On the left flank of a hand-launched drone, a telemetry modem needs a weather cover that also carries a status lamp. The flank is flat, 1.1 mm plastic, with four 2.6 mm holes on an 86 × 38 mm rectangle, reached from inside. From the centre of that rectangle, a 10 mm hole for the leads lies 41 mm aft at mid-height. The modem measures 66 × 28 × 9 mm, weighs 24 g and is taped in place. The lamp is a standard 5 mm LED with a 5.8 mm rim, pointing up, 25 mm aft of the centre. Flight loads reach 4 g, under 1 N from the modem, but hands and grass will knock the cover. We build 40 a year.

For 40 pieces a mould doesn't pay, so I print the cover in PA12 powder. It is tough enough for knocks and needs no support under its hollow shape.

It is a tray of 96 × 48 × 20 mm, open toward the flank, with 1.5 mm walls. The modem is taped to the inside of the outer wall, which leaves about 9 mm beneath it for leads. The lead hole opens into the free space at the rear end.

Each corner is filled to form a post round a 1.7 mm pilot hole, 10 mm deep. Thread-cutting screws come from inside the pod, so no screw shows or catches outside. The posts leave 79 mm between them for the 66 mm modem.

A 5.1 mm hole in the upper wall takes the lamp from inside, and its rim stops it. Glue round the lamp keeps it from being knocked inward and closes the gap. The cover is screwed down on a film of sealant along its whole edge and under the posts, so that rain reaches neither the modem nor the lead hole. The outer edges are rounded by 2 mm so that grass slides off.

The model, in FreeCAD:

```python
"""Side box. Open toward the pod at z = 0; y is up."""

import FreeCAD as App
import Part
from FreeCAD import Vector

LEFT, RIGHT = -1, 1
SIDES = (LEFT, RIGHT)
GLUE = 0.1  # bond line
BOX = (96, 48, 20)
BOX_SCREWS = (86, 38)
BOX_LAMP_X = 25
PILOT_HOLE = 1.7


def rod(a, b, d):
    """A plain cylinder from a to b."""
    a, b = Vector(a), Vector(b)
    return Part.makeCylinder(d / 2, (b - a).Length, a, b - a)


def corners(length, width):
    return [(x * length / 2, y * width / 2) for x in SIDES for y in SIDES]


def rounded_box(length, width, height, radius, x=0, y=0):
    """A box standing on z = 0, centred on x, y, with rounded upright edges."""
    block = Part.makeBox(length, width, height, Vector(x - length / 2, y - width / 2, 0))
    upright = [e for e in block.Edges if e.BoundBox.ZLength > height / 2]
    return block.makeFillet(radius, upright)


length, width, depth = BOX
box = rounded_box(length, width, depth, 4)
box = box.makeFillet(2, [e for e in box.Edges if e.CenterOfMass.z > depth - 0.01])

cavity = rounded_box(length - 3, width - 3, depth - 1.5, 2.5)
for x, y in corners(length - 8, width - 8):
    cavity = cavity.cut(rounded_box(9, 9, depth - 1.5, 2.5, x, y))
box = box.cut(cavity)

for x, y in corners(*BOX_SCREWS):
    box = box.cut(Part.makeCylinder(PILOT_HOLE / 2, 10, Vector(x, y, 0)))
box = box.cut(rod((BOX_LAMP_X, 0, depth / 2), (BOX_LAMP_X, width, depth / 2), 5 + GLUE))

result = box
Part.show(result)
```
